- Purpose: a removable brace between the lower and upper rails of a helicopter's frame, beside the engine. It comes off when the engine is lifted out.
- Its two pivot eyes are 649 mm apart, centre to centre.
- Each eye screws into an end plug. The plug's shoulder lies 34 mm from the eye's centre, and its spigot, 24.65 mm across and 44 mm long, enters the brace.
- An M5 screw crosses each spigot 34 mm from the shoulder. Both screws are parallel.
- Load: 4.3 kN push or pull, in a 3 g landing, taken by one brace alone.
- Engine heat, oil and rain.
- Needed: 48 a year.

A pin-ended brace sees only push and pull, so a plain round tube does the job. Its length is 649 - 2 × 34 = 581 mm.

The spigots ask for a 25 mm bore, and the wall is settled at the cross screws. With 1.5 mm the screw presses on the tube at 4,300 / (5 × 2 × 1.5) = 287 MPa, below the 355 MPa at which S355 yields. A 1 mm wall would see 430 MPa. That gives a 28 × 1.5 mm tube.

Buckling is far away: π² × 210,000 × 11,000 / 649² = 54 kN.

The tube is sawn square and cross drilled 5.3 mm at 34 mm from each end. All four braces are the same length, so there are no left and right ones to mix up. They are painted like the frame.

The part in FreeCAD (millimetres):

```python
"""Rear stay."""

import FreeCAD as App
import Part
from FreeCAD import Vector

BOOM_Z = 1310
PILLOW_H = 42.9
RAIL = 30
LOW_X = 260
LOW_Z = 605
DECK_Z = BOOM_Z - PILLOW_H - RAIL
TOP_X = 180
TOP_Z = DECK_Z - RAIL / 2
STAYS = ((520, 335), (557, 742))
STAY_D = 28
STAY_WALL = 1.5
STAY_GAP = 34
X = Vector(1, 0, 0)


def through(shape, points, d, way, reach=200):
    return shape.cut([Part.makeCylinder(d / 2, 2 * reach, p - way * reach, way) for p in points])


def round_tube(d, wall, length):
    return Part.makeCylinder(d / 2, length).cut(Part.makeCylinder(d / 2 - wall, length))


def stay_tube(d, length):
    tube = round_tube(d, STAY_WALL, length)
    return through(tube, [Vector(0, 0, 34), Vector(0, 0, length - 34)], 5.3, X)


def stay_ends(foot_y, head, side=1):
    """Centres of a stay's two rod ends; each lies on a washer."""
    return Vector(side * (LOW_X + RAIL / 2 + 7.6), foot_y, LOW_Z), Vector(side * (head[0] + 7.6), head[1], head[2])


def rear_stay_ends(k, side=1):
    return stay_ends(STAYS[k][0], (TOP_X + RAIL / 2, STAYS[k][1], TOP_Z), side)


def stay_length(ends):
    return (ends[1] - ends[0]).Length - 2 * STAY_GAP


def make_rear_stay():
    return stay_tube(STAY_D, stay_length(rear_stay_ends(0)))


result = make_rear_stay()
Part.show(result)
```
